- Holds the M8 setting screw that backs a gantry's travel rack, so that the rack can be pushed straight and can't yield sideways.
- Datum: the beam's top and the rack's back face.
- The screw is 30 mm long and lies 30 mm above the beam, square to the rack. A 4 mm lock nut sits behind this part, and the screw's tip must reach the rack.
- The rack, and the seat welded to the beam under it, occupy everything in front of the back face. Parts of the carriage pass 58 mm above the beam.
- The pinion pushes the rack away with 1.9 kN at peak; take it all on one screw.
- The beam is a painted steel weldment.
- Blocks stand 520 mm apart.
- 420 a year.

The part is a small post that takes a push of 1.9 kN, 30 mm above its foot. That makes 57 Nm. A foot of 50 mm along the beam and 20 mm across it sees 57,000 / (50 x 20² / 6) = 17 MPa, but the rack's seat covers the front edge, so the weld runs only along the back and both ends. With a 4 mm throat its section modulus at the front is 4 x 20² x (2 x 50 + 20) / (3 x (50 + 20)) = 914 mm³. It sees 57,000 / 914 = 62 MPa, which it carries easily.

The 20 mm thickness also sets the thread: M8 right through gives two and a half diameters of grip. With the 4 mm nut behind it, the 30 mm screw still has 6 mm of adjustment left under its head.

At 45 mm high, the block supports the thread with 15 mm of metal above its axis and passes 13 mm under the carriage.

S235 bar is sawn to length. At 420 a year a simple drilling jig pays, and it puts every thread at the same height.

CAD program (CadQuery, mm):

```python
"""Rack block. It stands on the beam's top at z = 0, centred on its foot; the rack's back face lies at x = -10."""

import cadquery as cq

RACK_BLOCK = (20, 50, 45)
RACK_PUSH_Z = 30

result = (
    cq.Workplane("XY")
    .box(*RACK_BLOCK, centered=(True, True, False))
    .cut(
        cq.Workplane("YZ", origin=(-RACK_BLOCK[0] / 2, 0, RACK_PUSH_Z))
        .circle(8 / 2)
        .extrude(RACK_BLOCK[0])
    )
)
```
